Two pinions on a cross shaft run on racks and move a circuit breaker in its cradle. In a short circuit the tooth forces try to lift the pinions off the racks. Beside each pinion a stay holds the shaft; this part ties the stay down to the cradle's base.

Datum, in mm: x from the cradle's middle, y from the shaft's axis, z up from the base's top face.

- Stay: steel plate from x 19 to 24, with a flat underside at z 12, y ±18.
- Base: 3 mm sheet, with countersunk holes for M4 x 12 screws from below at x 19.5, y ±11.
- A sliding plate surrounds the place. Over its whole travel it leaves x 13 to 26, y ±19 free.
- Lift at the first peak: 18 kN on the teeth x tan 20° = 6.6 kN.
- Two in each cradle, 4,000 a year.

A block that fills the 12 mm between base and stay is all this takes. Square bar of 12 mm already has the right height, so it is only sawn to 36 mm, drilled and tapped. S355 welds to the stay without preheating.

The length matches the stay's underside, so the weld outside, at x 24, can use all of it. Inside, at x 19, the stay's edge crosses the mouths of both holes, and a weld there would run into the threads. It is kept to the 12 mm between them, 3 mm clear of each. The stay's middle lies halfway between the two welds, so each bears 3.3 kN, and neither can be left out: one alone would be bent open at its root. Inside, 4 mm legs make that 3,300/(12 x 2.8) = 98 MPa. Outside, the block stands out only 1.5 mm beyond the stay, and 1.5 mm legs make it 3,300/(36 x 1.05) = 87 MPa. Some 240 MPa is allowed for a fillet in S355. In the sliding plate's window the block keeps 0.5 mm at each flank and 1 mm at each end.

The two M4 threads lie 11 mm before and behind the shaft's axis, so that both screws share the lift equally. The stay's middle, at x 21.5, pulls 2 mm outside them, though, and tips the block on its inner edge, 6 mm inside them. That makes 6.6 x 8/6 = 8.8 kN, so 4.4 kN each, or 4,400/8.78 = 501 MPa, against 640 MPa at yield for class 8.8. A 12 mm screw reaches 9 mm into the block, more than twice its diameter. The holes go right through, which makes them easy to tap, and 4 mm of steel stands on either side of them.

CAD program (OpenSCAD, mm):

```openscad
// Stay foot.
// Welded under a stay's eye and screwed to the base, it keeps a short circuit
// from lifting the pinion out of its rack.
// x = 0 is the block's own middle, which stands 19.5 from the cradle's.

$fn = 96;

eps = 0.01;

SIDES = [-1, 1];
STAY_FOOT = [12, 36];
STAY_FOOT_HOLES = [for (s = SIDES) [0, s * 11]];
hole_diameter = 4;

module bore(start, end, diameter, places) {
    for (place = places)
        translate([place[0], place[1], start - eps])
            cylinder(d = diameter, h = end - start + 2 * eps);
}

module stay_foot() {
    side = STAY_FOOT[0];
    long = STAY_FOOT[1];
    difference() {
        translate([-side / 2, -long / 2, 0])
            cube([side, long, side]);
        bore(0, side, hole_diameter, STAY_FOOT_HOLES);
    }
}

stay_foot();
```
